Two cam shafts hang under a shelf in a mobile downdraft welding table and press the main filter down. Each turns in two of these bearings. Datum: the shaft's axis and the bearing's inner face, which a cam's thrust washer runs against; "out" is away from the cam.

- Shaft: 12 mm, turned 91° by hand at filter changes.
- Shelf's underside: 23.6 mm above the axis, with M6 studs 9 mm to either side, 21 out.
- The cam beside the inner face rises to 21.5 mm above the axis.
- A sprung frame moves up and down beneath. Its sheet comes to 23.5 mm below the axis, and its upright fold passes 4 mm out and rises to 9.5 mm above the axis.
- At the front a hand lever turns with the shaft, 9 to 13 mm out. Its boss reaches 13 mm above the axis.

The cam's reaction pushes the shaft up toward the shelf with about 124 N, an estimate still to be tested. There is dust but no damp. Four go in each machine, so plan for 1,600 a year.

The load is small and pushes toward the shelf, so a plain angle can pass it up with little pull on the studs. It acts in the middle of the sheet, 1.5 mm out, and the foot's flat begins behind the bend, 6 mm out. The studs keep the foot from tipping with about 124 N × 4.5 / (21 − 6) = 37 N between them. It is 3 mm S235, laser cut, folded once and zinc plated. In the bore the pressure is 124 N / (12 × 3 mm) = 3.4 MPa, low enough for steel on steel that turns only at filter changes. The bore is 12.3 mm, for easy turning.

The 30 mm foot points away from the cam. Under the shelf on the cam's side it would leave 23.6 − 3 = 20.6 mm, and the cam needs 21.5.

The 3 mm sheet also stays 1 mm clear of the moving frame's fold. The foot passes 10 mm above that fold and 7.6 mm above the lever's boss. Below the axis the lug extends 14 mm. That leaves nearly 8 mm of metal under the bore and 9.5 mm of air above the frame's sheet.

It is 36 mm wide, so each 6.6 mm stud hole lies 9 mm from the side edge and an M6 nut sits fully on the foot.

CAD program (build123d, mm):

```python
"""Clamp lug."""

from collections import namedtuple
from functools import cache
from math import cos, radians, sin, tan
from build123d import *

SHEET, DECK, PLATE = 1.5, 2, 3  # every fold has an inside radius of one thickness
SEAM = 0.2  # between folded edges that are welded
CLEAR = {4: 4.5, 5: 5.5, 6: 6.6, 8: 9, 10: 11}
CASTOR_H = 82
BASE_T = 6
FAN_Z = CASTOR_H + BASE_T
FAN_H = 485
FILTER_Z = FAN_Z + FAN_H
MAIN_H = 292
MAIN_SEAL_SET = 8
SILL_H = 46
SHELF_H = 409
SILL_Z, PRE_Z = FILTER_Z + SILL_H, FILTER_Z + SHELF_H
MAIN_Z = SILL_Z + MAIN_SEAL_SET
MAIN_TOP = MAIN_Z + MAIN_H
CLAMP_SHAFT_D = 12
CAM_D = 45
CAM_THROW = 12
CAM_PAST = 6
CLAMP_Z = MAIN_TOP + PLATE + CAM_D / 2 + CAM_THROW * cos(radians(CAM_PAST))
LUG_W = 36
LUG_NOSE = 14
LUG_FOOT = 30
LUG_STUDS = 18
LUG_STUD_Y = 21
LUG_H = PRE_Z - DECK - CLAMP_Z
X, Y, Z = Vector(1, 0, 0), Vector(0, 1, 0), Vector(0, 0, 1)


def aim(point, way):
    """The place at a point whose z runs along way."""
    return Plane(point, z_dir=way).location


def corners(u0, u1, v0, v1):
    """A rectangle whose sides are LOW, RIGHT, HIGH and LEFT, in that order."""
    return [(u0, v0), (u1, v0), (u1, v1), (u0, v1)]


LOW, RIGHT, HIGH, LEFT = range(4)
Leg = namedtuple("Leg", "length turn short", defaults=(90, (None, None)))


def flange(root, legs, spans, t):
    """Folds that follow each other. root has x along the edge, y off the sheet and z through it; a span is the start and end of the bend, of the flat's root and of its tip."""
    solids = []
    for k, (leg, (bend, foot, tip)) in enumerate(zip(legs, spans)):
        hinge = Axis(root.from_local_coords((0, 0, 2 * t if leg.turn > 0 else -t)), root.x_dir * (1 if leg.turn > 0 else -1))
        section = Face(Wire.make_polygon([root.from_local_coords((x, 0, z)) for x, z in corners(*bend, 0, t)]))
        solids.append(Solid.revolve(section, abs(leg.turn), hinge))
        root = Plane(hinge.position + (root.origin - hinge.position).rotate(Axis((0, 0, 0), hinge.direction), abs(leg.turn)), root.x_dir, root.z_dir.rotate(Axis((0, 0, 0), root.x_dir), leg.turn))
        flat = leg.length - 2 * t * (1 if k == len(legs) - 1 else 2)
        outline = [(foot[0], 0), (foot[1], 0), (tip[1], flat), (tip[0], flat)]
        solids.append(Solid.extrude(Face(Wire.make_polygon([root.from_local_coords(p) for p in outline])), root.z_dir * t))
        root = Plane(root.from_local_coords((0, flat)), root.x_dir, root.z_dir)
    return solids


def folded(plane, outline, flanges, t=SHEET):
    """A sheet whose outside lies on plane, in outside sizes, with flanges {side: legs} folded toward the plane's z.
    Flanges that meet close corner to corner for the weld, and their lips are mitred."""
    points, n = [Vector(p) for p in outline], len(outline)
    ways = [(points[(k + 1) % n] - points[k]).normalized() for k in range(n)]
    back = [2 * t * (k in flanges) for k in range(n)]
    turns = [radians(ways[k - 1].get_angle(ways[k])) for k in range(n)]
    web = [points[k] + (ways[k] * back[k - 1] - ways[k - 1] * back[k]) / sin(turns[k]) for k in range(n)]
    with BuildPart() as part:
        with BuildSketch(plane):
            Polygon(*web, align=None)
        extrude(amount=t)
        for side, legs in flanges.items():
            spans = []
            for k, leg in enumerate(legs):
                ends = []
                for corner, neighbour, way, short in ((side, (side - 1) % n, 1, leg.short[0]), ((side + 1) % n, (side + 1) % n, -1, leg.short[1])):
                    end = ((web[corner] if short is None else points[corner]) - web[side]).dot(ways[side]) + way * (short or 0)
                    other, slope = flanges.get(neighbour, []), tan(turns[corner] / 2)
                    if short is None and other and k == 0:
                        ends.append((end + way * SEAM, *[end - way * (t * slope - SEAM / 2)] * 2))
                    elif short is None and other and leg.turn > 0:
                        mitre = (leg.length - 2 * t) * slope * (len(other) > k)
                        ends.append((end + way * SEAM, end + way * SEAM, end + way * (SEAM + mitre)))
                    else:
                        ends.append((end, end, end))
                spans.append(list(zip(*ends)))
            add(flange(Plane(plane.from_local_coords(web[side]), plane.origin - plane.from_local_coords(ways[side]), plane.z_dir), legs, [[(-a, -b) for a, b in span] for span in spans], t))
    return part.part


def drill(points, way, d, depth=4):
    """Holes through the sheet at these points."""
    with Locations(*[aim(p, way) for p in points]):
        Hole(d / 2, depth)


@cache
def make_clamp_lug():
    """Drawn upside down: the shelf lies below, at z = -LUG_H. The shaft's axis is z = 0, the inner face y = 0, and y runs out."""
    with BuildPart() as part:
        add(folded(Plane((0, 0, 0), -X, Y), corners(-LUG_W / 2, LUG_W / 2, -LUG_H, LUG_NOSE), {LOW: [Leg(LUG_FOOT)]}, PLATE))
        drill([(0, 0, 0)], Y, CLAMP_SHAFT_D + 0.3)
        drill([(x, LUG_STUD_Y, -LUG_H) for x in (-LUG_STUDS / 2, LUG_STUDS / 2)], Z, CLEAR[6])
    return part.part


result = make_clamp_lug()
```
